In a welded carton gripper, a row bar passes under four cross beams and hangs from the inner two. Bar and beams are stainless square tubes of 40 mm with 2 mm walls. They cross at right angles, and the faces that look at each other are 8 mm apart. The part fills that gap at each of the two inner crossings, 230 mm apart, and passes on half the row's weight, about 150 N with the robot's jerks. With two in a gripper, 600 are needed a year. The hall is dry but dusty.

This is a spacer, and its thickness is given: 8 mm. What I can choose is how it joins the tubes.

It is a square plate of 56 × 56 mm. It stands out 8 mm beyond each side of both tubes, so the welder has a ledge for a fillet weld along the upper tube from above and along the lower one from below. A plate of just 40 mm would end flush with the tubes' sides, leaving no corner to weld into there.

Strength plays no part at 150 N. Stainless 304 matches the tubes, so the welds need no special filler and the gripper no paint. The plate is laser-cut, with 3 mm corners, and since it is square it can't be put in the wrong way round.

CAD program (CadQuery, mm):

```python
"""Packer."""

import cadquery as cq

TUBE = 40
ADAPTER_HIGH = 58
TOP_PLATE = (240, 260, 12)
FRAME_TOP = -ADAPTER_HIGH - TOP_PLATE[2]
FRAME_Z = FRAME_TOP - TUBE / 2
ROW_Z = -138

result = (
    cq.Workplane("XY")
    .rect(56, 56)
    .extrude(FRAME_Z - ROW_Z - TUBE)
    .edges("|Z")
    .fillet(3)
)
```
